- A fixed upright axle for the end idler of a belt drive in a food-counter shuttle.
- Datum: the top face of a 4 mm steel plate, z = 0. The plate has a 4.5 mm hole, countersunk below, on the shaft's axis.
- The idler turns on two 6001 bearings, 12 x 28 x 8 mm, one on the other. Their lower face must be at z = 9.5. The inner ring is 17.1 mm across.
- The belt's middle is at z = 17. It pulls sideways with 240 N at rest and 430 N when the drive stalls.
- Nothing may stand higher than z = 31.
- The idler must come off upward for service.
- Dry, enclosed. One per lane, 200 a year.

The shaft stands on one foot and takes its load from the side, so the foot matters most. A 17 mm collar, 9.5 mm high, gives a broad base and ends in a shoulder that carries only the inner ring.

At 430 N the tipping moment is 430 × 17 = 7.3 Nm. About the collar's edge, 8.5 mm out, the screw must clamp with 860 N, well within an M4. Its thread runs 14 mm up from the foot.

Above the shoulder the journal is 11.99 mm, an easy sliding fit, since the inner rings stand still under a steady pull. Bending there is 430 × 7.5 / 168 mm³ = 19 MPa.

A groove for a 12 mm circlip lies just above the bearings, so the idler lifts off once the clip is out. The top is at 28.7 mm. It is turned from stainless 303, which cuts freely, and passivated.

The model, in CadQuery:

```python
"""Idler shaft."""

import cadquery as cq

LANE_H = 40
CHANNEL_FLOOR = 3
FLOOR_Z = CHANNEL_FLOOR - LANE_H
B6001 = (12, 17.1, 28, 8)
BELT_Z = -16
PULLEY_FACE = 18
FLANGE_T = 1.5
IDLER_H = PULLEY_FACE + 2 * FLANGE_T
CURVE_Z = BELT_Z - IDLER_H / 2
IDLER_LIP = (25, 2)
COLLAR_D = 17
IDLER_THREAD = 14
SLIDE_T = 4


def turned(points):
    """A round piece about z from its half section, as (diameter, z)."""
    return (
        cq.Workplane("XZ")
        .polyline([(d / 2, z) for d, z in points])
        .close()
        .revolve(360, (0, 0, 0), (0, 1, 0))
    )


COARSE = {3: 0.5, 4: 0.7, 6: 1}


def tapped_hole(d, depth):
    """A blind thread along -z, in a hole that is drilled three pitches deeper."""
    core, floor = d - COARSE[d], depth + 3 * COARSE[d]
    return turned([(0, 0), (d, 0), (d, -depth), (core, -depth), (core, -floor), (0, -floor - 0.3 * core)])


COLLAR_H = CURVE_Z + IDLER_H - IDLER_LIP[1] - 2 * B6001[3] - FLOOR_Z - SLIDE_T
CIRCLIP_Z, JOURNAL = COLLAR_H + 2 * B6001[3], B6001[0] - 0.01
IDLER_SHAFT = [
    (0, 0),
    (COLLAR_D, 0),
    (COLLAR_D, COLLAR_H),
    (JOURNAL, COLLAR_H),
    (JOURNAL, CIRCLIP_Z),
    (11.5, CIRCLIP_Z),
    (11.5, CIRCLIP_Z + 1.1),
    (JOURNAL, CIRCLIP_Z + 1.1),
    (JOURNAL, CIRCLIP_Z + 2.7),
    (11, CIRCLIP_Z + 3.2),
    (0, CIRCLIP_Z + 3.2),
]  # with a DIN 471 groove

shaft = turned(IDLER_SHAFT).cut(tapped_hole(4, IDLER_THREAD).rotate((0, 0, 0), (1, 0, 0), 180))

result = shaft
```
